- Threaded seat for a thermocouple that enters a furnace from below. The thermocouple is screwed in and out by hand.
- Datum: the shell's outer face, on its lowest line.
- Shell: stainless steel 304, 0.91 mm thick, 422 mm across, with a 20.2 mm hole. Blanket lies directly against its inside.
- Thermocouple: M16 × 1.5 thread, 9 mm long, then a 3 mm relief up to a 22 mm collar that seats on the boss.
- Aim: the 10 mm ceramic sheath must pass a 22 mm port whose far end is 111 mm inside the shell.
- Before that, a guide bush screwed into the boss steers a cutter through the blankets.
- Load: about 0.2 kg hanging, and hand torque.
- Temperature: up to 265 °C, estimated.
- Two per furnace, so 120 a year.

The shell is too thin to thread: 0.91 mm is less than one turn of M16 × 1.5. A welded boss gives the thread its length. I turn it from 304, the shell's own steel. The free-machining grade 303 would cut faster, but its sulphur makes welds crack.

What matters most is aim. A lean of 1° moves the sheath 1.9 mm at the far end of the port, out of 6 mm of clearance. A 20 mm neck therefore centres the boss in its hole within 0.1 mm, and a 25 mm shoulder sets it square along the shell while it is welded. Across the shell the flat shoulder bears on a single line and can rock 3.4° each way. That is 6.6 mm at the far end of the port, more than the clearance. So a threaded mandrel, held by a jig within 1° of the shell's radius, must keep the boss upright during welding. Neck, outside and thread are cut in one chucking, so they share an axis.

The neck is 0.8 mm long and stays just short of the shell's inner face, clear of the blanket.

Outside the shell the boss is 12 mm high. That takes the 9 mm thread and its relief, so the collar closes on the face.

CAD program (FreeCAD, mm):

```python
"""Thermocouple boss. z = 0 is the shell's outer face; z points out of the shell, which is down on the furnace."""

import FreeCAD as App
import Part
from FreeCAD import Vector

EDGE = 0.5  # chamfer round the outer face and its hole
BOSS_D = 25
BOSS_H = 12
BOSS_NECK = 20
BOSS_NECK_L = 0.8
FERRULE_D = 16

boss = Part.makeCylinder(BOSS_D / 2, BOSS_H)
neck = Part.makeCylinder(BOSS_NECK / 2, BOSS_NECK_L, Vector(0, 0, -BOSS_NECK_L))
hole = Part.makeCylinder(FERRULE_D / 2, BOSS_H + BOSS_NECK_L + 2, Vector(0, 0, -BOSS_NECK_L - 1))
part = boss.fuse(neck).cut(hole).removeSplitter()

top_edges = [e for e in part.Edges if abs(e.CenterOfMass.z - BOSS_H) < 1e-4]
part = part.makeChamfer(EDGE, top_edges)

result = part
Part.show(result)
```
